If a robot's control fails, its turret must be stopped before it tears its cables. This part hangs from the turret and meets a fixed rib. Datum: its seat on the turret, and the radial plane through its middle.

- The seat is 118 mm wide, with two M8 threads 84 mm apart, 24 mm deep.
- Below the seat it passes a window, 62 mm wide and 17 mm along the radius.
- Two rubber buffers, 14 x 32 mm, lie against it 8 mm either side of the middle plane, from 59 to 91 mm below the seat.
- A slow touch must do no harm.
- A full-speed crash brings 260 J sideways at the buffers. The castings may see no more than 20 kN.
- It must come out upward, buffers and all, with the robot in place.
- 300 a year.

At 260 J and no more than 20 kN, something must give way over at least 13 mm. I let the finger itself bend, as a cheap part that is replaced after a crash.

That calls for tough, soft steel, so it is S355 plate, never hardened. The window allows 17 mm, so the plate is 15 mm thick. The neck is 22 mm wide and yields when the force at the buffers, 67 mm below its upper end, reaches 355 x 15 x 22²/4 / 67 = 9.6 kN. As the steel hardens, an average of 13 kN over 20 mm absorbs the energy. The window leaves 20 mm on either side of the neck.

The end between the buffers is 16 mm wide and holds to about 20 kN, so the neck goes first. The head, 108 x 25 mm, rests on the seat and has two drilled 9 mm holes for screws from above. The laser cuts the whole outline.

CAD program (build123d, mm):

```python
"""Stop finger, drawn lying flat: y points up, with the seat at y = 174, x = 0 is the middle plane, and z runs along the radius."""

import math
from typing import NamedTuple
from build123d import *

WAYS = {"+X": (1, 0, 0), "-X": (-1, 0, 0), "+Y": (0, 1, 0), "-Y": (0, -1, 0), "+Z": (0, 0, 1), "-Z": (0, 0, -1)}
PITCH = {3: 0.5, 4: 0.7, 5: 0.8, 6: 1, 8: 1.25, 10: 1.5, 12: 1.75, 14: 2, 16: 2}
CLEAR = {3: 3.4, 4: 4.5, 5: 5.5, 6: 6.6, 8: 9, 10: 11, 14: 15.5, 16: 18}
CUT = Mode.SUBTRACT
STOCK = 3  # machining stock on castings
GASKET = 1


def spot(way, at, a=0, b=0):
    return Vector({"X": (at, a, b), "Y": (a, at, b), "Z": (a, b, at)}[way[1]])


def on(way, at, a=0, b=0, turn=0):
    """A place on a face, its z pointing out of it."""
    return Plane(spot(way, at, a, b), (0, 1, 0) if way[1] == "X" else (1, 0, 0), WAYS[way]).location * Rot(0, 0, turn)


def sign(way):
    return 1 if way[0] == "+" else -1


def polar(r, angle, a=0, b=0):
    return a + r * math.cos(math.radians(angle)), b + r * math.sin(math.radians(angle))


def circle_of(pcd, angles, start=0, a=0, b=0):
    """Places on a bolt circle: so many at even steps, or at the angles listed."""
    angles = [start + k * 360 / angles for k in range(angles)] if isinstance(angles, int) else angles
    return tuple(polar(pcd / 2, t, a, b) for t in angles)


def grid(across, up):
    return tuple((a, b) for a in across for b in up)


def both(size, centre=0):
    return centre - size, centre + size


def rounded(*corners):
    """A closed path through corners (a, b) or (a, b, radius), as runs (start, middle of the arc or None, end)."""
    bends = []
    for k, corner in enumerate(corners):
        p, here, q = (Vector(*c[:2]) for c in (corners[k - 1], corner, corners[(k + 1) % len(corners)]))
        r, u, v = corner[2] if len(corner) > 2 else 0, (p - here).normalized(), (q - here).normalized()
        half = math.radians(u.get_angle(v)) / 2
        bends.append((here + u * (r / math.tan(half)), here + (u + v).normalized() * (r / math.sin(half) - r) if r else None, here + v * (r / math.tan(half))))
    return linked(bends)


def hull(*circles):
    """A closed path, anticlockwise and taut round circles (a, b, radius); a negative radius is a hollow."""
    normals = []
    for (a, b, r), (c, d, s) in zip(circles, circles[1:] + circles[:1]):
        normals.append(math.degrees(math.atan2(d - b, c - a) - math.acos((r - s) / math.hypot(c - a, d - b))))
    bends = []
    for k, (a, b, r) in enumerate(circles):
        sweep = (normals[k] - normals[k - 1]) % 360 - 360 * (r < 0)
        start, middle, end = (Vector(*polar(r, normals[k - 1] + f * sweep, a, b)) for f in (0, 0.5, 1))
        bends.append((start, middle if r else None, end))
    return linked(bends)


def linked(bends):
    runs = []
    for (start, middle, end), (following, _, _) in zip(bends, bends[1:] + bends[:1]):
        if middle is not None:
            runs.append(((start.X, start.Y), (middle.X, middle.Y), (end.X, end.Y)))
        if (following - end).length > 1e-6:
            runs.append(((end.X, end.Y), None, (following.X, following.Y)))
    return tuple(runs)


def oblong(across, up, r=0):
    return rounded((across[0], up[0], r), (across[1], up[0], r), (across[1], up[1], r), (across[0], up[1], r))


def disc(d, a=0, b=0):
    return (((a + d / 2, b), (a - d / 2, b), (a + d / 2, b)),)


def sketch(way, at, path):
    """The face inside a closed path."""
    start, middle, end = path[0]
    if len(path) == 1:
        edges = [Edge.make_circle(math.dist(start, middle) / 2, Plane(on(way, at, (start[0] + middle[0]) / 2, start[1])))]
    else:
        edges = [Edge.make_three_point_arc(*(spot(way, at, *p) for p in run)) if run[1] else Edge.make_line(spot(way, at, *run[0]), spot(way, at, *run[2]))
                 for run in path]
    face = Face(Wire(edges))
    return face if face.normal_at().dot(Vector(WAYS[way])) > 0 else -face


def pad(axis, start, end, *paths, draft=0, mode=Mode.ADD):
    """Extrudes paths along an axis from one level to another, narrowing by the draft."""
    extrude([sketch(("+" if end > start else "-") + axis, start, path) for path in paths], abs(end - start), taper=draft, mode=mode)


def chamfered(profile):
    """A turned profile of (radius, level) or (radius, level, chamfer) as plain points."""
    points = []
    for k, corner in enumerate(profile):
        here = Vector(*corner[:2])
        sides = (profile[k - 1], profile[(k + 1) % len(profile)])
        points += [here + (Vector(*p[:2]) - here).normalized() * corner[2] for p in sides] if len(corner) > 2 and corner[2] else [here]
    return [(p.X, p.Y) for p in points]


def half_section(profile):
    return Face(Wire.make_polygon([(r, 0, z) for r, z in chamfered(profile)]))


class Holes(NamedTuple):
    """Like holes in one face. sink: diameter and height of the counterbore or spot face over that face."""
    way: str
    at: float
    spots: tuple
    d: float
    depth: float
    kind: str = "drill"
    through: bool = True
    sink: tuple = ()
    fine: float = 0
    point: float = 140

    @property
    def pitch(self):
        return self.fine or PITCH[self.d]

    @property
    def core(self):
        """Diameter and full depth of the drilled hole."""
        if self.kind == "tap":
            return round(self.d - self.pitch + 0.001, 1), self.depth + 3 * self.pitch * (not self.through)
        return (round(self.d - (0.2 if self.d < 13 else 0.5), 1), self.depth + 1.5 * (not self.through)) if self.kind == "ream" else (self.d, self.depth)

    def places(self, lift=0):
        return [on(self.way, self.at + sign(self.way) * lift, *p) for p in self.spots]

    def cutters(self):
        (core, deep), r = self.core, self.d / 2
        mouth = [(0, self.sink[1]), (self.sink[0] / 2, self.sink[1]), (self.sink[0] / 2, 0)] if self.sink else [(0, 0)]
        run_out = [(core / 2, -self.depth), (core / 2, -deep)] if core != self.d else []
        tip = [(0, -self.depth)] if self.through else [*run_out, (0, -deep - core / 2 / math.tan(math.radians(self.point / 2)))]
        cutter = Solid.revolve(half_section([*mouth, (r, 0), (r, -self.depth), *tip]), 360, Axis.Z)
        return [cutter.moved(place) for place in self.places()]

    def threads(self):
        return [{"male": False, "d": self.d, "pitch": self.pitch, "from": list(p.position), "to": list(q.position)}
                for p, q in zip(self.places(), self.places(-self.depth))]


def tapped(way, at, spots, m, depth, through=False, **more):
    return Holes(way, at, spots, m, depth, "tap", through, **more)


def cleared(way, at, spots, m, depth, sink=()):
    return Holes(way, at, spots, CLEAR[m], depth, sink=sink)


class Flat(NamedTuple):
    """A milled face: all that stands up to height over it, inside the path, is taken off."""
    way: str
    at: float
    path: tuple
    height: float = STOCK + 2

    def cutters(self):
        return [Solid.extrude(sketch(self.way, self.at, self.path), Vector(WAYS[self.way]) * self.height)]


def machine(*features):
    for feature in features:
        add(feature.cutters(), mode=CUT)


ELBOW_OFFSET = 120


class Motor(NamedTuple):
    """AC servo with brake and absolute encoder. Its flange lies on z = 0, the shaft looks up, the plugs stand toward +x."""
    frame: float
    length: float
    flange: float
    pilot: float
    pcd: float
    screw: int
    shaft: float
    shaft_length: float
    key: tuple  # width, height over the shaft
    end_screw: int
    plug: float  # height of the plugs


ROLL_MOTOR = Motor(60, 116, 7, 50, 70, 4, 14, 30, (5, 2), 5, 7)  # 200 W, J4
WRIST_MOTOR = Motor(40, 105, 5, 30, 46, 3, 8, 25, (3, 1.2), 3, 7)  # 100 W, J5 and J6
J1_BUFFER, J2_BUFFER, J3_BUFFER = (14, 32, 12), (28, 28, 25), (26, 15, 15)  # 90 Shore A: along the radius, along the axis, thick
FINGER_THICK = 15
FINGER_SEAT = 174
FINGER_TIP = 82
FINGER_HEAD, FINGER_HEAD_HEIGHT, FINGER_NECK, FINGER_END, FINGER_SCREWS = 108, 25, 22, 16, 84
PLATE, TOP_PLATE = 20, 22
FLOOR_PLATE, ANCHOR_SQUARE = 460, 400
FOOT = 304
FOOT_CORNER = 22
SEAM = 150
BOX_BACK = -231
BOX_LID = 140
BOTTOM_RECESS, BOTTOM_PLATE, BOTTOM_THICK, BOTTOM_WINDOW = 9, 248, 3, 224
PANEL_WINDOW, LID_WINDOW = oblong(both(48), (21, 115), 5), oblong((-210, -162), both(44), 5)
BOTTOM_THREADS = tapped("-Z", BOTTOM_RECESS, circle_of(236, 6, 30), 4, 8)
PANEL_THREADS = tapped("-X", BOX_BACK, grid(both(57), (20, 68, 116)), 5, 10)
LID_THREADS = tapped("+Z", BOX_LID, grid((-210, -164), both(52)), 4, 9)
PANEL_THICK, LID_THICK = 4, 8  # the lid is thick enough for blind threads, which let no water in
SOCKETS = ((-27, 68), (27, 68))  # power, encoders
SOCKET_CUTOUT = (17, 32)
BASE_BOARD_SIZE = (42, 54)
BOARD_THICK = 1.6
BOARD_INSET = 4


def board_spots(size, centre=(0, 0)):
    return grid(both(size[0] / 2 - BOARD_INSET, centre[0]), both(size[1] / 2 - BOARD_INSET, centre[1]))


CABLE_BOX_FACE = -150
CABLE_BOX = ((-111, 174, 5), (131, 174, 5), (131, 299, 5), (26, 301, 5), (-6, 341, 5), (-75, 339, 5), (-109, 289, 5))
TURRET_COVER_THREADS = tapped("-Y", CABLE_BOX_FACE, ((-65, 329), (41, 279), (-100, 187), (120, 187)), 5, 10)
COVER_HOLE = disc(3, -14, 333)
COVER_THICK = 3
ARM_OUTER = -201
ARM_COVER = (93, 398)
ARM_COVER_SPOTS = grid(both(37), (143, 346))
ARM_COVER_THREADS = tapped("-Y", ARM_OUTER, ARM_COVER_SPOTS, 5, 12)
BARREL = 79
BARREL_BACK = -80
BULGE_AT, BULGE = 62, 66  # room for the J4 motor on the far side
BOX_PAD = -81
J4_AXIS = (0, ELBOW_OFFSET)
JUNCTION_X = (-38, 62)
JUNCTION_Z = (108, 176)
JUNCTION_WALL = 4.5
JUNCTION_EARS = ((-22, 183), (48, 183), (-45, 126), (69, 126))
REAR_COVER_SPOTS = (*circle_of(2 * 74, (100, 180, 260), 0, *J4_AXIS), *circle_of(2 * 61, (-42, 42), 0, BULGE_AT, ELBOW_OFFSET))


def egg(grow):
    return hull((*J4_AXIS, BARREL + grow), (BULGE_AT, ELBOW_OFFSET, BULGE + grow))


J4_PLATE_SPOTS = ((-15, -43), (15, -43), (-15, 47), (15, 47))
REAR_COVER_THREADS = tapped("-X", BARREL_BACK, REAR_COVER_SPOTS, 4, 10)
JUNCTION_THREADS = tapped("-Y", BOX_PAD, JUNCTION_EARS, 4, 8)
ELBOW_BOARD_SIZE = (38, 54)
J4_PLATE_THICK, J5_PLATE_THICK, BELT_TAKE_UP = 5, 4, 2
FORK = 48
FORK_TAIL = -266
FORK_SIDE = 68
POCKET = 37
J5_PLATE_SPOTS = grid(both(39), both(10))  # between the belt's runs, where a key reaches them
SIDE_COVER_SPOTS = ((FORK_TAIL - 43, 0), *grid((-188, -74), both(43)), (43, 0))
WRIST_BEARING = 47
TRUNNION_SPOTS = circle_of(47, 6, 30)
FORK_COVER_THREADS = [tapped(way, sign(way) * FORK_SIDE, SIDE_COVER_SPOTS, 4, 11) for way in ("-Y", "+Y")]
BODY_X = 44
BODY_Y = 40
BODY_CORNER = 14
BODY_LOW = -54
BODY_TOP = 36
BODY_SPOTS = grid(both(35), both(31))
BODY_OUTLINE = oblong(both(BODY_X), both(BODY_Y), BODY_CORNER)
BODY_POCKET = Flat("+Z", BODY_LOW, oblong(both(34), both(28), 10), BODY_TOP - BODY_LOW)
BODY_TOP_THREADS = tapped("+Z", BODY_TOP, BODY_SPOTS, 4, 11)
STOP_THICK, J5_STOP_AT = 3, 143  # the dog on the trunnion meets the plate in the fork 2.5 degrees past each end of J5
J5_STOP_PAD = Flat("+Y", WRIST_BEARING + 14, oblong((-67, -33), both(31), 9))
J5_STOP_THREADS = tapped("+Y", J5_STOP_PAD.at, grid((-52,), both(16)), 4, 11)
TRUNNION_WELL = 32
SHIELD = 33
SHIELD_THICK = 2
SHIELD_HOLE = 30
RIB_TOP = FINGER_TIP + J1_BUFFER[1] + 2


def mirrored(half):
    return (*half, *((-c[0], *c[1:]) for c in half[::-1]))


def stadium(r, front=0):
    return hull((FORK_TAIL, 0, r), (front, 0, r))


def holes_of(threads):
    return [disc(CLEAR[threads.d], *p) for p in threads.spots]


def slot(a, b):
    return hull((a - BELT_TAKE_UP, b, CLEAR[4] / 2), (a + BELT_TAKE_UP, b, CLEAR[4] / 2))


END_WASHER, END_WASHER_THICK = 25, 4
PANEL, LID = oblong(both(65), (11, 125), 6), oblong((-219, -155), both(58.5), 7)
ARM_COVER_HALF = ((38, ARM_COVER[0] - 3, 1), (55, ARM_COVER[0] - 3, 3), (55, ARM_COVER[1] + 3, 3), (23, ARM_COVER[1] + 3, 1), (23, ARM_COVER[1] - 21, 23))


def ear(a, b, angle):
    """Four corners of a gasket's ear round a screw at (a, b), which points along the angle."""
    return [(*polar(side, angle + 90, *polar(out, angle, a, b)), r) for out, side, r in ((-7, -7, 0.8), (7, -7, 6.9), (7, 7, 6.9), (-7, 7, 0.8))]


BOX_GASKET = rounded((JUNCTION_X[0], JUNCTION_Z[0], 8), (JUNCTION_X[1], JUNCTION_Z[0], 8), *ear(*JUNCTION_EARS[3], 0), (JUNCTION_X[1], JUNCTION_Z[1], 6),
                     *ear(*JUNCTION_EARS[1], 90), *ear(*JUNCTION_EARS[0], 90), (JUNCTION_X[0], JUNCTION_Z[1], 8), *ear(*JUNCTION_EARS[2], 180))
STOP_DOG = (((-6, 30.4), (0, -31), (6, 30.4)), ((6, 30.4), None, (6, 37)), ((6, 37), None, (-6, 37)), ((-6, 37), None, (-6, 30.4)))
STOP_PLATE = rounded(polar(33.2, J5_STOP_AT), polar(42, J5_STOP_AT), (-61, 25, 5), (-61, -25, 5), polar(42, -J5_STOP_AT), polar(33.2, -J5_STOP_AT),
                     (-41.6, 0, 32))
FINGER_HALF = ((FINGER_END / 2, FINGER_TIP, 1), (FINGER_END / 2, RIB_TOP, 10), (FINGER_NECK / 2, SEAM - 5, 10), (FINGER_NECK / 2, FINGER_SEAT, 8),
               (FINGER_HEAD / 2, FINGER_SEAT, 1), (FINGER_HEAD / 2, FINGER_SEAT + FINGER_HEAD_HEIGHT, 3))
FINGER_HOLES = cleared("+Y", FINGER_SEAT + FINGER_HEAD_HEIGHT, grid(both(FINGER_SCREWS / 2), (FINGER_THICK / 2,)), 8, FINGER_HEAD_HEIGHT)
PLATES = {
    "stop finger": (FINGER_THICK, rounded(*mirrored(FINGER_HALF)), []),
    "lead shield": (SHIELD_THICK, hull((0, 0, SHIELD), *((*p, 8) for p in J5_STOP_THREADS.spots[::-1])), [disc(SHIELD_HOLE), *holes_of(J5_STOP_THREADS)]),
    "stop dog": (STOP_THICK, STOP_DOG, [disc(TRUNNION_WELL), *(disc(CLEAR[4], *p) for p in TRUNNION_SPOTS)]),
    "stop plate": (STOP_THICK, STOP_PLATE, holes_of(J5_STOP_THREADS)),
    **{name: (thick, oblong(both(a / 2), both(b / 2), 1), []) for name, (a, b, thick) in (("j1 buffer", J1_BUFFER), ("j2 buffer", J2_BUFFER), ("j3 buffer", J3_BUFFER))},
    "floor": (PLATE, oblong(both(FLOOR_PLATE / 2), both(FLOOR_PLATE / 2), 15),
              [disc(60), *(disc(22, *p) for p in grid(both(ANCHOR_SQUARE / 2), both(ANCHOR_SQUARE / 2)))]),
    "top": (TOP_PLATE + STOCK, oblong(both(FOOT / 2), both(FOOT / 2), FOOT_CORNER), [disc(160)]),
    "bottom": (BOTTOM_THICK, disc(BOTTOM_PLATE), holes_of(BOTTOM_THREADS)),
    "bottom gasket": (GASKET, disc(BOTTOM_PLATE), [disc(BOTTOM_WINDOW), *holes_of(BOTTOM_THREADS)]),
    "panel gasket": (GASKET, PANEL, [PANEL_WINDOW, *holes_of(PANEL_THREADS)]),
    "panel": (PANEL_THICK, PANEL, [*holes_of(PANEL_THREADS), *(oblong(both(SOCKET_CUTOUT[0], y), both(SOCKET_CUTOUT[1], z), 3) for y, z in SOCKETS)]),
    "lid gasket": (GASKET, LID, [LID_WINDOW, *holes_of(LID_THREADS)]),
    "lid": (LID_THICK, LID, []),
    "turret": (COVER_THICK, rounded(*((x - math.copysign(1.3, x), z - math.copysign(1.3, z - 250), r) for x, z, r in CABLE_BOX)),
               [*holes_of(TURRET_COVER_THREADS), COVER_HOLE]),
    "arm": (COVER_THICK, rounded(*mirrored(((26, ARM_COVER[0] + 18, 30), *ARM_COVER_HALF))), holes_of(ARM_COVER_THREADS)),
    "j4": (J4_PLATE_THICK, hull(*((*p, 9) for p in (J4_PLATE_SPOTS[1], polar(32, -45), polar(32, 45), J4_PLATE_SPOTS[3], J4_PLATE_SPOTS[2], polar(32, 135),
                                                    polar(32, 225), J4_PLATE_SPOTS[0]))),
           [disc(ROLL_MOTOR.pilot + 0.2), *(slot(*p) for p in J4_PLATE_SPOTS)]),
    "j5": (J5_PLATE_THICK, oblong(both(48), both(23), 5), [disc(WRIST_MOTOR.pilot + 0.2), *(slot(*p) for p in J5_PLATE_SPOTS)]),
    "washer": (END_WASHER_THICK, disc(END_WASHER), [disc(CLEAR[6])]),
    "box gasket": (GASKET, BOX_GASKET, [oblong(*((a + JUNCTION_WALL, b - JUNCTION_WALL) for a, b in (JUNCTION_X, JUNCTION_Z)), 5),
                                        *holes_of(JUNCTION_THREADS)]),
    "rear gasket": (GASKET, egg(1.4), [hull((*J4_AXIS, 64), *((y, ELBOW_OFFSET + z, 11) for y, z in ((82, -47), (92, -23), (92, 23), (82, 47)))),
                                       *holes_of(REAR_COVER_THREADS)]),
    "cap gasket": (GASKET, BODY_OUTLINE, [BODY_POCKET.path, *holes_of(BODY_TOP_THREADS)]),
    "gasket": (GASKET, stadium(FORK), [stadium(POCKET + 0.8), *holes_of(FORK_COVER_THREADS[0])]),
    "base board": (BOARD_THICK, oblong(*(both(v / 2) for v in BASE_BOARD_SIZE)), [disc(3.2, *p) for p in board_spots(BASE_BOARD_SIZE)]),
    "elbow board": (BOARD_THICK, oblong(*(both(v / 2) for v in ELBOW_BOARD_SIZE)), [disc(3.2, *p) for p in board_spots(ELBOW_BOARD_SIZE)]),
}


def plate(name, *threads):
    thick, outline, windows = PLATES[name]
    with BuildPart() as part:
        pad("Z", 0, thick, outline)
        for window in windows:
            pad("Z", 0, thick, window, mode=CUT)
        machine(*threads)
    return part.part


result = plate('stop finger', FINGER_HOLES)
```
